All cables of a spindle motor meet in this box on top of it, IP54, 3,000 a year. Datum: centre of its underside, x right, y rearward, z up; mm.

- Seat: iron shelf, x ±51 narrowing to ±49, y -14 to 100, on a gasket squeezed to 2. M6 threads at (±39, -2) and (±39, 88). Cables rise at y 43, 76 and 81, |x| under 29. The frame's earth screw, M6, sits in the shelf at (-16, 10); its strap rises to an earth in the box, and a key must reach it from above.
- Elsewhere there is 7 mm of air below.
- Inside: stud board 32 × 128 (two M5, 112 apart), terminal strip (two M2.5, 24 apart), three M6 earths, two M4 cable clips.
- Right wall: M63 cable gland; M12 signal connector, hole ⌀16.2 with a flat 7 from centre. A 64 square plate, M4 on a 47 square, covers the connector, which stands out 13.
- Lid: 240 × 278, M5 screws at x ±110, y 0 and ±129.
- Height: 140 at most.

Many posts and ports at this number justify a die casting: A380 with 4 mm walls and 1° draft, 104 mm high. A slide forms both openings in the right wall, and the threads are tapped afterwards.

The seat is narrow and the box wide, so its walls hang far outside the four screws. Ribs 20 mm high run through the screw bosses, two lengthwise and one across, and carry the walls to them. Posts and ribs end at one level, 24 mm above the underside. A 58 × 90 mm window lets the cables in.

Bosses 2 mm high under the floor pass through the gasket, so the screws clamp metal and the foam keeps its squeeze. The connector sits in a pad 12 mm deep. With 2 mm stops on the pad, the plate clears its 13 mm by 1 mm.

The wall steps inward round the lid's six screws, which therefore stay outside the sealed space. A skirt round the rim, 29 mm deep, encloses the screws' ends.

The model, in CadQuery:

```python
"""Terminal box."""

import math
import cadquery as cq

DRAFT = 1
SLOPE = math.tan(math.radians(DRAFT))
PITCH = {2.5: 0.45, 3: 0.5, 4: 0.7, 5: 0.8, 6: 1, 8: 1.25, 10: 1.5, 12: 1.75, 16: 2}
BOX_SCREW_X, BOX_SCREW_YS = 39, (367, 457)
BOX_SCREWS = [(s * BOX_SCREW_X, y) for s in (-1, 1) for y in BOX_SCREW_YS]
BOX_W = 240
BOX_L = 278
BOX_H = 104
BOX_Y = 369
BOX_R = 10
BOX_WALL = 4
NOTCH = 22
SKIRT = 29
LUG_T = 10
GASKET_GAP = 2
BOX_STOP_D = 12
PLATE_STOP_D = 8
LID_SCREWS = [(x * (BOX_W / 2 - 10), y * (BOX_L / 2 - 10)) for x in (-1, 1) for y in (-1, 0, 1)]
PORT_Z = 54
PORT_Y = 65
PORT_HOLE = 63.5
PLATE_Y = -70
PLATE_W = 64
PLATE_PAD = 12
PLATE_SCREWS = 47
PLATE_POCKET = 57
PLATE_THREAD, SOCKET_HOLE, SOCKET_FLAT = (4, 10.5, 12), 16.2, 7  # an M12 panel connector to IEC 61076-2-101 lies behind the plate
WINDOW, WINDOW_Y = (58, 90), 416
POST_H, FLOOR_RIB, FLOOR_DRAFT, FLOOR_BOSS_D = 20, 3.5, 2, 13  # ribs carry the walls to the box's four screws
BOARD_AT = (-72, 0)
BOARD_HOLES = 112
STRIP_AT, STRIP_PITCH, STRIP_POLES = (-72, 97), 8, 5
EARTH_POSTS = [(5, 120), (14, -62), (80, 20)]
EARTH_THREAD = (6, 17, 19)
CLIP_POSTS = [(BOX_SCREW_X, 28), (BOX_SCREW_X, -22)]
CLIP_THREAD = (4, 10.5, 12)
FLIP = cq.Location((0, 0, 0), (1, 0, 0), 180)


def at_each(places, shape):
    """Copies of a shape at points or locations."""
    return cq.Workplane("XY").pushPoints(places).eachpoint(lambda at: shape.moved(at))


def drafted(outline, depth, taper):
    """A sketch run from z = 0 to the depth, narrowing by the taper on the way."""
    inset = abs(depth) * math.tan(math.radians(taper))
    solids = []
    for face in outline:
        wire = face.outerWire()
        end = wire.offset2D(-inset, "intersection")[0].moved(cq.Location((0, 0, depth)))
        solids.append(cq.Solid.makeLoft([wire, end], True))
    return cq.Workplane(obj=cq.Compound.makeCompound(solids))


def rounded(width, length, radius):
    """A rectangle with round corners."""
    return cq.Sketch().rect(width, length).vertices().fillet(radius)


def tapped(d, thread, drilled):
    """A blind tapped hole that goes down from z = 0."""
    core = round(d - PITCH[d], 1) / 2
    return (
        cq.Workplane("XZ")
        .polyline([(0, 0), (d / 2, 0), (d / 2, -thread), (core, -thread), (core, -drilled), (0, -drilled - 0.6 * core)])
        .close()
        .revolve(360, (0, 0, 0), (0, 1, 0))
        .val()
    )


def stop(d):
    """A boss on z = 0 that passes through a gasket, so that the screw clamps metal."""
    return cq.Solid.makeCone(d / 2, d / 2 - 0.2, GASKET_GAP)


def box_outline(inset=0):
    """The wall at the rim, which steps in round the lid's six screws."""
    x, y = BOX_W / 2, BOX_L / 2
    return (
        cq.Sketch()
        .rect(BOX_W - 2 * inset, BOX_L - 2 * inset)
        .push([(-x, -y), (-x, y), (x, -y), (x, y)])
        .rect(2 * (NOTCH + inset), 2 * (NOTCH + inset), mode="s")
        .reset()
        .push([(-x, 0), (x, 0)])
        .rect(2 * (NOTCH - 4 + inset), NOTCH - 6 + 2 * inset, mode="s")
        .reset()
        .vertices()
        .fillet(4)
    )


def on_wall(y, out=0):
    """A place on the box's right wall, square to it."""
    foot = cq.Location((BOX_W / 2 - (BOX_H - PORT_Z) * SLOPE, y, PORT_Z), (0, 1, 0), 90 + DRAFT)
    return foot * cq.Location((0, 0, out))


BOARD_POSTS = [(BOARD_AT[0], BOARD_AT[1] + s * BOARD_HOLES / 2) for s in (-1, 1)]
STRIP_POSTS = [(STRIP_AT[0], STRIP_AT[1] + s * (STRIP_POLES - 2) * STRIP_PITCH / 2) for s in (-1, 1)]
POSTS = [(STRIP_POSTS, (2.5, 7, 8.5)), (CLIP_POSTS, CLIP_THREAD), (BOARD_POSTS, (5, 13.5, 15)), (EARTH_POSTS, EARTH_THREAD)]
FLOOR_BOSSES = [(x, y - BOX_Y) for x, y in BOX_SCREWS]


def plate_screw_places(out):
    half = PLATE_SCREWS / 2
    return [on_wall(PLATE_Y, PLATE_PAD + out) * cq.Location((x, y, 0)) for x in (-half, half) for y in (-half, half)]


def box_room():
    level, cross = BOX_WALL + POST_H, BOX_SCREW_YS[0] - BOX_Y
    room = drafted(box_outline(BOX_WALL), level - BOX_H, DRAFT).translate((0, 0, BOX_H))
    section = room.faces("<Z").val().outerWire().moved(cq.Location((0, 0, -level)))
    bays = (  # between the ribs
        cq.Sketch()
        .face(section)
        .push([(-BOX_SCREW_X, 0), (BOX_SCREW_X, 0)])
        .rect(FLOOR_RIB, BOX_L, mode="s")
        .reset()
        .push([(0, cross)])
        .rect(BOX_W, FLOOR_RIB, mode="s")
        .reset()
        .push(FLOOR_BOSSES)
        .circle(FLOOR_BOSS_D / 2, mode="s")
        .reset()
        .push(CLIP_POSTS)
        .circle(CLIP_THREAD[0] + 0.3, mode="s")
        .reset()
        .clean()
        .vertices()
        .filter(lambda v: min(abs(abs(v.Center().x) - BOX_SCREW_X), abs(v.Center().y - cross)) < FLOOR_RIB)
        .fillet(2.5)
    )
    floor = drafted(bays, -POST_H, FLOOR_DRAFT).translate((0, 0, level))
    for places, thread in POSTS:
        if places is not CLIP_POSTS:  # these stand free of the ribs
            r = thread[0] + 0.3
            foot = r + POST_H * math.tan(math.radians(FLOOR_DRAFT))
            floor = floor.cut(at_each([(*at, BOX_WALL) for at in places], cq.Solid.makeCone(foot, r, POST_H)))
    room = room.union(floor).faces("<Z").edges().fillet(1.2)
    for places, (d, thread, _) in POSTS[1:]:  # cored for the tap drill
        room = room.union(at_each([(*at, level - thread) for at in places], cq.Solid.makeCone(0.3 * d, 0.38 * d, thread)))
    room = room.union(at_each([(*at, -GASKET_GAP) for at in FLOOR_BOSSES], cq.Solid.makeCone(2.1, 3, level + GASKET_GAP)))
    window = drafted(rounded(*WINDOW, 8), -BOX_WALL, 5).translate((0, WINDOW_Y - BOX_Y, BOX_WALL))
    return room.union(window)


def pocket_outline():
    """The hollow of the connector's pad, between its four screws."""
    half = PLATE_POCKET / 2
    corner = PLATE_POCKET - PLATE_SCREWS + PLATE_STOP_D + 1
    return (
        cq.Sketch()
        .rect(PLATE_POCKET, PLATE_POCKET)
        .push([(-half, -half), (-half, half), (half, -half), (half, half)])
        .rect(corner, corner, mode="s")
        .reset()
        .vertices()
        .fillet(3)
    )


def box_ports():
    port = cq.Solid.makeCone(PORT_HOLE / 2, PORT_HOLE / 2 + 0.5, 10).moved(on_wall(PORT_Y, -BOX_WALL))
    pocket = drafted(pocket_outline(), -PLATE_PAD, 3).val().moved(on_wall(PLATE_Y, PLATE_PAD))
    socket = (  # its flat keeps the connector from turning
        cq.Sketch()
        .circle(SOCKET_HOLE / 2 + 0.2)
        .push([(SOCKET_FLAT + 0.3 + SOCKET_HOLE / 2, 0)])
        .rect(SOCKET_HOLE, 2 * SOCKET_HOLE, mode="s")
        .reset()
    )
    core = cq.Solid.makeCone(1.1, 1.6, PLATE_THREAD[1])  # cored for the tap drill
    return (
        cq.Workplane(obj=port)
        .union(pocket)
        .union(drafted(socket, -BOX_WALL, 3).val().moved(on_wall(PLATE_Y)))
        .union(at_each(plate_screw_places(GASKET_GAP - PLATE_THREAD[1]), core))
    )


def box_casting():
    # the skirt round the screws
    box = drafted(rounded(BOX_W, BOX_L, BOX_R), -SKIRT, DRAFT).translate((0, 0, BOX_H))
    hollow = drafted(rounded(BOX_W - 5.5, BOX_L - 5.5, BOX_R - 2.75), SKIRT - LUG_T, 2 * DRAFT)
    box = box.cut(hollow.translate((0, 0, BOX_H - SKIRT)))
    box = box.union(drafted(box_outline(), -BOX_H, DRAFT).translate((0, 0, BOX_H)))
    box = box.faces("<Z").edges().fillet(2)
    pad = drafted(rounded(PLATE_W + 1, PLATE_W + 1, 6), PLATE_PAD, 2)
    box = box.union(pad.val().moved(on_wall(PLATE_Y)))
    box = box.union(at_each(plate_screw_places(0), stop(PLATE_STOP_D)))
    box = box.union(at_each(FLOOR_BOSSES, stop(BOX_STOP_D).moved(FLIP)))
    for places, (d, _, drilled) in POSTS[1:]:  # the posts' feet are cored from below
        box = box.cut(at_each(places, cq.Solid.makeCone(0.7 * d, 0.6 * d, POST_H - drilled)))
    return box.cut(box_room()).cut(box_ports())


box = (
    box_casting()
    .cut(cq.Workplane("XY", origin=(0, 0, BOX_H)).pushPoints(LID_SCREWS).circle(2.5).extrude(-LUG_T - 1))
    .cut(cq.Workplane("XY").pushPoints(FLOOR_BOSSES).circle(3.3).extrude(1.5 * POST_H, both=True))
)
for places, thread in POSTS:
    box = box.cut(at_each([(*at, BOX_WALL + POST_H) for at in places], tapped(*thread)))
box = box.cut(at_each(plate_screw_places(GASKET_GAP), tapped(*PLATE_THREAD)))

result = box
```
